- Upper end of a control box that hangs round a hoist's load column; it also shields the controls and plugs from knocks.
- Datum: load axis; x to the right, y to the rear.
- It rests on a steel flange with M6 threads at (±22.3, ±29.5). A 57.15 mm barrel rises through the middle.
- Two side shells hang below, from y = −36 to 32 and out to x = ±80.4. Their M6 threads are at (±69.5, −21) and (±69.5, 17). Each shell needs 1.5 mm of fore-and-aft setting.
- Cable clamps: M6 at (±63.6, −2), with their threads in the shells too.
- Buttons reach y = −40.3 and rear sockets y = 47. The stop's crown, at y = −62, must stay proud.
- A 30 mm cable plug has to pass down behind either shell.
- A 250 N push on the stop, 52.5 mm off the axis, twists the box.
- Room: 185 x 150 mm. Indoors, 200 yearly.

Everything here is a hole or an edge, so it is one flat laser-cut piece of 3 mm S355, tumbled and powder coated.

It measures 162.5 x 131 mm, from 57 mm ahead of the axis to 74 mm behind it. That covers the buttons and leaves 27 mm behind the sockets for right-angle plugs, while the stop's crown still stands 5 mm ahead. The corners are R22, so no sharp corner swings with the load.

The 58 mm centre hole clears the barrel by 0.4 mm. The 250 N push twists the plate with 13 N m, about 90 N at each flange screw. It also shoves the plate back with 63 N a screw, so the two on the stop's side take about 136 N each, which plain 6.6 mm holes handle. The shell screws get slots of the same width with 1.5 mm of travel for the setting. The clamp screws thread into the shells too, so they get the same slots, 6.6 mm wide and 8.1 mm long from front to rear: plain holes would allow only 0.6 mm of setting, 0.9 mm too little.

Each rear opening is 32 mm across for the 30 mm plug, drawn out to two small rounded ends. It leaves 6 mm of plate at the rear edge.

The model, in FreeCAD:

```python
"""Top plate."""

import math

import FreeCAD as App
import Part
from FreeCAD import Vector

CLEAR = {3: 3.4, 4: 4.5, 5: 5.5, 6: 6.6}  # ISO 273 medium clearance holes
PLATE_T = 3
FLANGE_SCREWS = [(x, y) for x in (-22.3, 22.3) for y in (-29.5, 29.5)]
PLATE_W, PLATE_R = 162.5, 22
PLATE_FRONT, PLATE_REAR = -57, 74
TOP_HOLE = 58
SHELL_SETTING = 1.5  # travel of the shell and clamp screws' slots, to set each shell fore and aft
TOP_OPENINGS = [((47, 52, 16), (25.5, 62.5, 5), (53, 37, 5))]
FRONT_Y, REAR_Y = -36, 32
MIDDLE_Y = (FRONT_Y + REAR_Y) / 2
SHELL_SCREWS = [(69.5, MIDDLE_Y - 19), (69.5, MIDDLE_Y + 19)]
CLAMP_SCREW_X = 63.6


def prism(curves):
    """A closed outline of curves, through the plate's thickness."""
    wire = Part.Wire([curve.toShape() for curve in curves])
    return Part.Face(wire).extrude(Vector(0, 0, PLATE_T))


def on_circle(circle, angle):
    x, y, radius = circle
    return Vector(x + radius * math.cos(angle), y + radius * math.sin(angle), 0)


def teardrops(large, *tails):
    """A large circle (x, y, radius) joined to smaller ones, in counterclockwise order, by their tangents."""
    turns = []
    for tail in tails:
        dx, dy = tail[0] - large[0], tail[1] - large[1]
        lean = math.acos((large[2] - tail[2]) / math.hypot(dx, dy))
        turns.append((math.atan2(dy, dx), lean))
    curves = []
    for i, tail in enumerate(tails):
        heading, lean = turns[i]
        right, left = heading - lean, heading + lean
        next_heading, next_lean = turns[(i + 1) % len(turns)]
        gap = (next_heading - next_lean - left) % (2 * math.pi)
        curves += [
            Part.LineSegment(on_circle(large, right), on_circle(tail, right)),
            Part.Arc(on_circle(tail, right), on_circle(tail, heading), on_circle(tail, left)),
            Part.LineSegment(on_circle(tail, left), on_circle(large, left)),
            Part.Arc(on_circle(large, left), on_circle(large, left + gap / 2), on_circle(large, left + gap)),
        ]
    return prism(curves)


def slot(x, y, travel, radius):
    """A slot along y, centred on (x, y)."""
    low, high = y - travel / 2, y + travel / 2
    return prism([
        Part.LineSegment(Vector(x + radius, low, 0), Vector(x + radius, high, 0)),
        Part.Arc(Vector(x + radius, high, 0), Vector(x, high + radius, 0), Vector(x - radius, high, 0)),
        Part.LineSegment(Vector(x - radius, high, 0), Vector(x - radius, low, 0)),
        Part.Arc(Vector(x - radius, low, 0), Vector(x, low - radius, 0), Vector(x + radius, low, 0)),
    ])


def both_sides(places):
    return [(side * x, y) for side in (-1, 1) for x, y in places]


screw_hole = CLEAR[6]
slots = both_sides([*SHELL_SCREWS, (CLAMP_SCREW_X, MIDDLE_Y)])  # the clamp screws thread into the shells too

plate = Part.makeBox(PLATE_W, PLATE_REAR - PLATE_FRONT, PLATE_T, Vector(-PLATE_W / 2, PLATE_FRONT, 0))
corners = [e for e in plate.Edges if e.BoundBox.ZLength > PLATE_T / 2]
plate = plate.makeFillet(PLATE_R, corners)

cuts = [Part.makeCylinder(TOP_HOLE / 2, PLATE_T)]
for circles in TOP_OPENINGS:
    opening = teardrops(*circles)
    cuts += [opening, opening.mirror(Vector(0, 0, 0), Vector(1, 0, 0))]
cuts += [slot(x, y, SHELL_SETTING, CLEAR[6] / 2) for x, y in slots]
cuts += [Part.makeCylinder(screw_hole / 2, PLATE_T, Vector(x, y, 0)) for x, y in FLANGE_SCREWS]

result = plate.cut(cuts)
Part.show(result)
```
